Design the lower support of a hanging lift screw. Datum: the screw's axis, and the shoulder that seats on its bearing's upper face. Seen from the front, outward is to the left.

The bearing is 19 mm across and 5 mm high, below the shoulder. It only steadies the screw, and must be free to slide 1 mm as the screw warms. The column's face is 42 mm behind the axis; its vertical slot, for M6 nuts, lies 3 mm outward.

A sheet cover ends here. Its front sheet lies 31 to 32.5 mm ahead and runs 55 mm inward; its lower end is cut away from 2 mm above the datum to 20 mm below. Close that opening. The cover's side sheet is 23 mm outward.

A moving plate passes 4 to 12 mm behind the axis, and a guide block behind it reaches back to 38 mm, both from 15 mm inward on. Its screw heads reach 1 mm ahead of the axis. The nut comes down to 13 mm above the datum. Two a year.

One milled piece of 6061 does both jobs: an 18 mm plate holds the bearing and closes the cover, and an ear below it bolts to the column.

The bearing's pocket is 19 mm across, bored to H7 so that the outer ring moves freely, and 6 mm deep, which leaves the 1 mm of slide. A 16 mm hole goes on through below it.

The plan is stepped to miss the moving plate. Beside the screw the foot reaches only 13 mm inward, 2 mm short of the plate and its guide block. Ahead of it a wing runs 55 mm inward and stops 6 mm ahead of the axis, 5 mm clear of the screw heads. The front edge is 36 mm ahead, so it passes through the cover's opening and fills it. Outward it stops at 21 mm, 2 mm inside the side sheet.

The ear is 10 mm thick and 45 mm deep, with two M6 clearance holes 24 mm apart on the slot's line.

The part in OpenSCAD (millimetres):

```openscad
// Far screw foot.

$fn = 96;

CLEAR_6 = 6.6;  // M6, ISO 273 medium
LEAD_IN = 0.5;
TAIL_BEARING_D = 19;  // 6800
TAIL_BEARING_W = 5;
P80_SIDE = 80;
SPAN = 1520;  // between the columns' centres
HALF = P80_SIDE / 2;
SLOT = 20;
COLUMN_Y = SPAN / 2;
TAIL_FLOAT = 1;  // under a tail bearing's outer ring
SCREW_X = -82;  // the lift screws' axes
SCREW_Y = 777;

// the screw foot
t = 18;
front = 36;
out = 21;
inner = 13;
wing = 55;
wing_x = -6;
ear = 10;
ear_h = 45;
screws = [11, 35];
corner = 3;
root = 4.5;
throat = 16;

FOOT_REAR = -HALF - SCREW_X;
FOOT_SCREW_Y = SCREW_Y - COLUMN_Y - SLOT;

hand = -1;
eps = 0.01;

// Points of a quarter arc that starts at angle a and turns by the given sweep.
function arc(x, y, r, a, sweep = 90) =
    let (n = $fn / 4)
    [for (i = [0:n]) [x + r * cos(a + sweep * i / n), y + r * sin(a + sweep * i / n)]];

// A through hole down from the origin.
module drilled(d, depth) {
    translate([0, 0, -depth - eps])
        cylinder(d = d, h = depth + 2 * eps);
}

// A bore with a lead-in chamfer.
module seated(d, depth) {
    translate([0, 0, -depth])
        cylinder(d = d, h = depth + eps);
    translate([0, 0, -LEAD_IN])
        cylinder(r1 = d / 2, r2 = d / 2 + LEAD_IN + eps, h = LEAD_IN + eps);
}

module screw_foot_plan(hand) {
    corners = concat(
        arc(-front + corner, -out + corner, corner, 180),
        [[FOOT_REAR, -out], [FOOT_REAR, inner]],
        arc(wing_x + root, inner + root, root, 270, -90),
        arc(wing_x - corner, wing - corner, corner, 0),
        arc(-front + corner, wing - corner, corner, 90)
    );
    polygon([for (p = corners) [p[0], hand * p[1]]]);
}

difference() {
    union() {
        translate([0, 0, -t])
            linear_extrude(height = t)
                screw_foot_plan(hand);
        // the ear on the column
        translate([FOOT_REAR - ear, hand * (inner - out) / 2 - (inner + out) / 2, -t - ear_h])
            cube([ear, inner + out, ear_h + eps]);
    }
    seated(TAIL_BEARING_D, TAIL_BEARING_W + TAIL_FLOAT);
    drilled(throat, t);
    for (z = screws)
        translate([FOOT_REAR, hand * FOOT_SCREW_Y, -t - z])
            rotate([0, 90, 0])
                drilled(CLEAR_6, ear);
}
```
